We need 3,000 pressure cylinders a year for a hand-pumped 20-tonne bottle jack, in which a 56 mm piston travels 150 mm at 796 bar, with a safety valve at 840. Heights count from the jack's sole: the base has an M70 x 2 thread up to 32 mm and a seat at 17.5 around a 64 mm well, where an O-ring seals and oil pushes on the cylinder's end; the cap has an M64 x 2 thread from 177 to 187 and lands on the cylinder at 191, where it stops the piston. The piston's U-cup, 56.6 mm across its free lips, goes in from above and its lips travel from 19 to 169; just before that end the oil must escape into the surrounding reservoir, air above the piston must reach a vent in the cap at 188, and 300 N m of tightening must be applied from above.

The wall is set by the safety valve's 840 bar. With 70 mm outside, the plain wall bears 84 × (35² + 28²) / (35² − 28²) = 383 MPa. The 64 mm neck for the cap starts at 167, so pressure, spread by the 8 mm seal, reaches it only in the last 10 mm of travel; there the same sum gives a nominal 633 MPa at full pressure. Quenched and tempered 42CrMo4 tube yields at 900, so the cylinder is turned from that and its bore honed for the seal.

Oil under the foot lifts the cylinder with up to 84 × π/4 × (64² − 56²) = 63 kN, which the M70 thread holds.

A 0.8 mm bypass at 168 is uncovered just before the lips reach 169. It is fine, so the seal can bridge it, and its edge in the bore has a polished radius of 0.2 mm, because a sharp one would cut the lips.

Six slots in the top, 6 wide and 3 deep, take a toothed socket and lead air to the cap's vent. The mouth is opened to 58 mm for 4 mm, so the lips pass the slots untouched and then meet an unbroken cone.

CAD program (build123d, mm):

```python
"""Cylinder. M70 x 2 into the base, M64 x 2 into the cap; both threads run out, so that no relief weakens the wall."""

from build123d import *

STROKE = 150
BORE = 56
FLOOR_Z = 16
CYLINDER_D = 70
CYLINDER_HEAD_THREAD = 64
CYLINDER_END_L = 24
THREAD_CHAMFER = 1.5
WELL_H = 1.5
SPANNER_SLOTS, SPANNER_SLOT_W, SPANNER_SLOT_H = 6, 6, 3
MOUTH_D, MOUTH_H, LEAD_IN_L = 58, SPANNER_SLOT_H + 1, 3  # the U-cup's lip passes clear of the slots and meets an unbroken cone
BYPASS_D, BYPASS_EDGE_R = 0.8, 0.2
PISTON_LIP_H = 3
PISTON_LAND_H = 12
SEAL_H = 8
BACKUP_H = 2
SEAL_Z = FLOOR_Z + PISTON_LIP_H
PISTON_TOP = SEAL_Z + SEAL_H + BACKUP_H + PISTON_LAND_H
CAP_STOP_Z = PISTON_TOP + STROKE
CYLINDER_Z, CYLINDER_TOP = FLOOR_Z + WELL_H, CAP_STOP_Z
BYPASS_Z = SEAL_Z + STROKE - 1
UP = (Align.CENTER, Align.CENTER, Align.MIN)


def half_section(*outline):
    """The half section of a round piece, corner by corner: radius, z and, if the corner is rounded, its fillet."""
    with BuildSketch(Plane.XZ) as section:
        Polygon(*(corner[:2] for corner in outline), align=None)
        for r, z, size in (corner for corner in outline if len(corner) == 3):
            fillet(section.vertices().sort_by_distance((r, z))[0], size)
    return section.sketch


def radial(angle, r, z):
    """The place at radius r and height z in the jack whose z axis points outward and whose y axis points up."""
    return Rot(0, 0, angle) * Location(Plane.YZ.offset(r)) * Pos(0, z)


bore, mouth, outer, head = BORE / 2, MOUTH_D / 2, CYLINDER_D / 2, CYLINDER_HEAD_THREAD / 2
high, cone = CYLINDER_TOP - CYLINDER_END_L, CYLINDER_TOP - MOUTH_H
with BuildPart() as cylinder:
    revolve(half_section((bore, CYLINDER_Z), (outer - THREAD_CHAMFER, CYLINDER_Z), (outer, CYLINDER_Z + THREAD_CHAMFER),
                         (outer, high - outer + head), (head, high), (head, CYLINDER_TOP - THREAD_CHAMFER),
                         (head - THREAD_CHAMFER, CYLINDER_TOP), (mouth, CYLINDER_TOP), (mouth, cone), (bore, cone - LEAD_IN_L)), Axis.Z)
    # The slots take the toothed socket that tightens the cylinder, and vent the room above the piston
    with BuildSketch(Plane.XY.offset(CYLINDER_TOP)):
        with PolarLocations(bore, SPANNER_SLOTS, start_angle=90):
            Rectangle(CYLINDER_D - BORE, SPANNER_SLOT_W)
    extrude(amount=-SPANNER_SLOT_H, mode=Mode.SUBTRACT)
    # The seal uncovers the bypass at the end of the stroke; the hole is fine and its edge in the bore rounded, so that the seal bridges it uncut
    with Locations(radial(90, 0, BYPASS_Z)):
        Cylinder(BYPASS_D / 2, CYLINDER_D, align=UP, mode=Mode.SUBTRACT)
    fillet(cylinder.edges().filter_by_position(Axis.Z, BYPASS_Z - BYPASS_D, BYPASS_Z + BYPASS_D).sort_by(Axis.Y)[0], BYPASS_EDGE_R)

result = cylinder.part
```
